A 3 t powder mixer stands on a welded base of two long rails joined by cross members. Design the cross member.

- The rails' inner faces are 1140 mm apart. The rails are 100 mm high, and the member must lie flush with them above and below, because machine beds are welded across the top.
- At two of the four places, the member's ends run over legs 200 mm square, centred on its axis.
- Load at mid-span: 2 kN, half of a gearbox with its bed. It may sag by 0.2 mm at most.
- The drive's torque adds 8 kN along the member.
- The rails are mild steel, and the floor below gets wet.
- 48 a year.

Height and length are given, so the choice is the section. I take S235 hollow section of 200 x 100 x 6, sawn square to 1140. Lying flat, it is 100 high like the rails and 200 wide like the legs, so its side walls stand over theirs.

Strength doesn't decide. With I = 5.8 million mm⁴ and the ends taken as free to turn, 2 kN at the middle bends it by 0.05 mm. A 100 mm square tube would sag by 0.09 mm, still within the limit, but would cover only half of each leg and give the beds half the width to rest on.

Welding both ends to the rails shuts the tube, and the heated air must get out. One 6 mm hole in the middle of a wide face vents it. That face goes underneath, so no water can stand over the hole.

CAD program (build123d, mm):

```python
"""Cross member, drawn on end: its length runs along z, and the face toward -y goes underneath."""

from functools import cache
from math import cos, radians, sin
from build123d import *

RAIL_W = 200
RAIL_H = 100
TUBE_T = 6
RAIL_Y = 670
BREATHER = 6  # vents each closed tube for welding
DOWN = (Align.CENTER, Align.CENTER, Align.MAX)


def on(point, normal, across=None):
    """A place whose z is the normal."""
    return Plane(origin=point, x_dir=across, z_dir=normal).location


def polar(r, angle):
    return r * cos(radians(angle)), r * sin(radians(angle))


def radial(r, angle, z):
    """A place on a round wall: z outward, y up."""
    return on((*polar(r, angle), z), (*polar(1, angle), 0), (*polar(1, angle + 90), 0))


def rounded(w, h, r, at=Pos(), wall=0):
    """A rectangle with round corners; with a wall, a hollow section."""
    with BuildSketch(Plane(at)) as sketch:
        RectangleRounded(w, h, r)
        if wall:
            RectangleRounded(w - 2 * wall, h - 2 * wall, r - wall, mode=Mode.SUBTRACT)
    return sketch.sketch


def drill(places, d, depth):
    """Holes that run into the piece against each place's z."""
    with Locations(*places):
        Cylinder(d / 2, depth, align=DOWN, mode=Mode.SUBTRACT)


def hollow_section(w, h, t, length, breather=True):
    with BuildPart() as tube:
        extrude(rounded(w, h, 2 * t, wall=t), length)
        if breather:
            drill([radial(h / 2, -90, length / 2)], BREATHER, t)
    return tube.part


@cache
def make_cross_member():
    return hollow_section(RAIL_W, RAIL_H, TUBE_T, 2 * RAIL_Y - RAIL_W)


result = make_cross_member()
```
